To line up the patterns of two wax-mill rollers, the upper one must be turned slightly against its own timing gear and then locked to it. This block makes that link, 600 a year.

Measure from the shaft axis and the gear's outer face. The shaft is 24.96 mm in diameter and ends 19 mm beyond the face. It has two opposed flats, 23 mm apart and 8 mm long, centred 8 mm out. A steel lug stands 12 mm out of the gear at 25.5 mm radius. It is 10 mm in diameter, with two flats 8 mm apart that face round the circle.

Adjustment must reach at least 3.6° each way, in fine steps, with ordinary spanners. Once locked, the link carries up to 47 N m in both directions without play. Keep everything that turns within 70 mm of the axis. The block also bears on the gear's face to hold it in place.

Play-free locking in both directions suggests two screws that pinch the lug from opposite sides. Backing one off and advancing the other gives the fine adjustment.

The block is S235, milled from bar and blackened, 44 mm wide and 16 mm thick. It has a 25 mm bore for the shaft and a 15 mm hole round the lug. That hole allows about 6° each way, and its edge ends the travel.

Two M6 lines run across the block, each tapped from both sides. The outer line, 25.5 mm from the axis, meets the lug's flats. At 47 N m one screw pushes with 47 / 0.0255 = 1.8 kN, and it has 14.5 mm of thread. The inner line takes two set screws onto the shaft's flats, with 9.5 mm of thread each. Their hold at full torque is to be tested.

The outer end is rounded to 43 mm radius, which leaves 10 mm of metal beyond the lug hole.

The model, in CadQuery:

```python
"""Phasing block. Z is the shaft's axis; z = 0 is at mid-thickness, 8 mm out from the gear's outer face."""

import cadquery as cq

BUSH_BORE = 25
PHASER_W, PHASER_T, PHASER_HEEL, PHASER_R = 44, 16, 20, 43
LUG_R = 25.5
LUG_HOLE_D = 15

block = (
    cq.Workplane("XY", origin=(0, -PHASER_HEEL, 0))
    .box(PHASER_W, 2 * PHASER_R, PHASER_T, centered=(True, False, True))
    .intersect(cq.Workplane("XY").circle(PHASER_R).extrude(PHASER_T, both=True))
)
block = (
    block.faces(">Z")
    .workplane(origin=(0, 0, 0))
    .hole(BUSH_BORE)
    .pushPoints([(0, LUG_R)])
    .hole(LUG_HOLE_D)
)
# M6 from both sides
block = block.cut(
    cq.Workplane("YZ")
    .pushPoints([(0, 0), (LUG_R, 0)])
    .circle(3)
    .extrude(PHASER_W, both=True)
)

result = block
```
